This board is the base of an oval cabinet, 1,501 × 450 mm over 1 mm edging, and passes up to 1.7 kN into four legs with M8 bolts at x ±530, y ±162 (datum: centre of the upper face, rear at −y). On it stand three 18 mm uprights at x 0 and ±498, with dowels at y 5.5 ±144 and screws at 5.5 ±112, two posts at x ±700 with dowels at y ±16, and a 9 mm back with its front face at y −190. Two doors of 6 mm slats slide along a path 209 mm from the long centre line and round centres at x ±525.5. They meet at the front middle, where their guided ends stop 12 mm to either side, and are fed in at the rear middle through a 104 mm gap, later closed by a strip with two M3 screws at x ±14, y −215.2. It lives in heated rooms, and 1,000 are needed a year.

The board must hold a track true and take fixings from both sides. I use 18 mm MDF, ash-veneered, because solid wood would move across its width and distort the track. A CNC router cuts everything on the upper face in one set-up.

The door groove is 7.2 mm wide, for 1.2 mm of play, and 9 mm deep, which leaves half the board. At the front a 24 mm land stays uncut, and 6 mm cross cuts square its ends so that the doors meet a flat stop. At the rear the outer wall is cut away over 104 mm.

The back stands in a housing 9.4 mm wide and 6 mm deep, with a 6 mm wall left beside the track. Dowel holes are 8 mm wide and 12 mm deep. Each leg gets a 10.5 mm through hole for a tee nut, with three screw pilots round it. The upright and strip screws enter from below in countersunk holes, out of sight.

CAD program (CadQuery, mm):

```python
"""Bottom."""

import math

import cadquery as cq

WIDTH = 1501
DEPTH = 450
BOARD = 18
BAND = 1
END_R = DEPTH / 2
END_X = WIDTH / 2 - END_R  # centre of each round end
TRACK_R, TRACK_W, TRACK_DEEP = 209, 7.2, 9
LIP = END_R - TRACK_R - TRACK_W / 2
ACCESS_L = 104
ACCESS_SCREW_X = 14
STOP_L, RELIEF_W = 24, 6  # uncut land that stops the shut doors, and the cross cuts that square its ends
RELIEF_X = (STOP_L + RELIEF_W) / 2
FIT = 0.4  # room for a sawn piece in a routed seat
SLAT_T = 6
HINGE_R = TRACK_R - SLAT_T / 2  # the slats' backs, where the canvas bends
BACK_L = 2 * END_X
BACK_T, BACK_Y = 9, -190  # thickness and inner face
HOUSING_W, HOUSING_DEEP = BACK_T + FIT, 6
HOUSING_Y = BACK_Y - HOUSING_W / 2
BAY_W, DOOR_ROOM = 480, 4  # the uprights reach almost to the doors and shut off the round ends
UPRIGHT_D = HINGE_R - DOOR_ROOM - BAND - BACK_Y
UPRIGHT_X, UPRIGHT_Y = BAY_W + BOARD, BACK_Y + UPRIGHT_D / 2
POST_X = 700
POST_DOWEL_Y = 16
DOWEL_Y = 144
FIXING_Y = 112
DOWEL_D = 8
DOWEL_IN_FACE = 11
CASE_SCREW_D = 4
CASE_CLEAR = 4.5
STRIP_CLEAR = 3.4
STRIP_HEAD = 6.72
LEG_X, LEG_Y = 530, 162
TEE_NUT_BORE = 10.5
TEE_NUT_PCD = 21
NUT_PILOT = 2.4
NUT_PILOT_DEEP = 14.5


def under_uprights(offset):
    return [(x, UPRIGHT_Y + y) for x in (-UPRIGHT_X, 0, UPRIGHT_X) for y in (-offset, offset)]


DOWELS = under_uprights(DOWEL_Y) + [(x, y) for x in (-POST_X, POST_X) for y in (-POST_DOWEL_Y, POST_DOWEL_Y)]
FIXINGS = under_uprights(FIXING_Y)
LEGS = [(x, y) for x in (-LEG_X, LEG_X) for y in (-LEG_Y, LEG_Y)]
FLANGE_HOLES = [
    (TEE_NUT_PCD / 2 * math.cos(math.radians(a)), TEE_NUT_PCD / 2 * math.sin(math.radians(a)))
    for a in (0, 120, 240)
]
NUT_SCREWS = [(x + dx, y + dy) for x, y in LEGS for dx, dy in FLANGE_HOLES]
STRIP_HOLES = [(x, (LIP + TRACK_W) / 2) for x in (-ACCESS_SCREW_X, ACCESS_SCREW_X)]
STRIP_SCREWS = [(x, y - END_R) for x, y in STRIP_HOLES]


def track_panel():
    """The board with its track, housing and dowel holes. The grooved face lies on z = 0."""
    # track, centre stop and access gap
    outer, inner = 2 * TRACK_R + TRACK_W, 2 * TRACK_R - TRACK_W
    stop = cq.Workplane("XY", origin=(0, TRACK_R, 0)).rect(2 * RELIEF_X, 2 * TRACK_W).extrude(-TRACK_DEEP)
    reliefs = (
        cq.Workplane("XY")
        .pushPoints([(-RELIEF_X, TRACK_R), (RELIEF_X, TRACK_R)])
        .slot2D(TRACK_W + RELIEF_W, RELIEF_W, 90)
        .extrude(-TRACK_DEEP)
    )
    access = (
        cq.Workplane("XY", origin=(0, -END_R, 0))
        .rect(ACCESS_L, 2 * (END_R - TRACK_R))
        .extrude(-TRACK_DEEP)
    )
    track = (
        cq.Workplane("XY")
        .slot2D(2 * END_X + outer, outer)
        .slot2D(2 * END_X + inner, inner)
        .extrude(-TRACK_DEEP)
        .cut(stop)
        .union(reliefs)
        .union(access)
    )
    # housing for the back
    housing = (
        cq.Workplane("XY", origin=(0, HOUSING_Y, 0))
        .slot2D(BACK_L + HOUSING_W, HOUSING_W)
        .extrude(-HOUSING_DEEP)
    )
    width = DEPTH - 2 * BAND
    return (
        cq.Workplane("XY")
        .slot2D(2 * END_X + width, width)
        .extrude(-BOARD)
        .cut(track)
        .cut(housing)
        .pushPoints(DOWELS)
        .hole(DOWEL_D, DOWEL_IN_FACE + 1)
    )


# seen from below, y runs the other way
underside = cq.Workplane(cq.Plane(origin=(0, 0, -BOARD), xDir=(1, 0, 0), normal=(0, 0, -1)))

result = (
    track_panel()
    .pushPoints(LEGS)
    .hole(TEE_NUT_BORE)
    .pushPoints(NUT_SCREWS)
    .hole(NUT_PILOT, NUT_PILOT_DEEP)
    .copyWorkplane(underside)
    .pushPoints([(x, -y) for x, y in FIXINGS])
    .cskHole(CASE_CLEAR, 2 * CASE_SCREW_D, 90)
    .pushPoints([(x, -y) for x, y in STRIP_SCREWS])
    .cskHole(STRIP_CLEAR, STRIP_HEAD, 90)
)
```
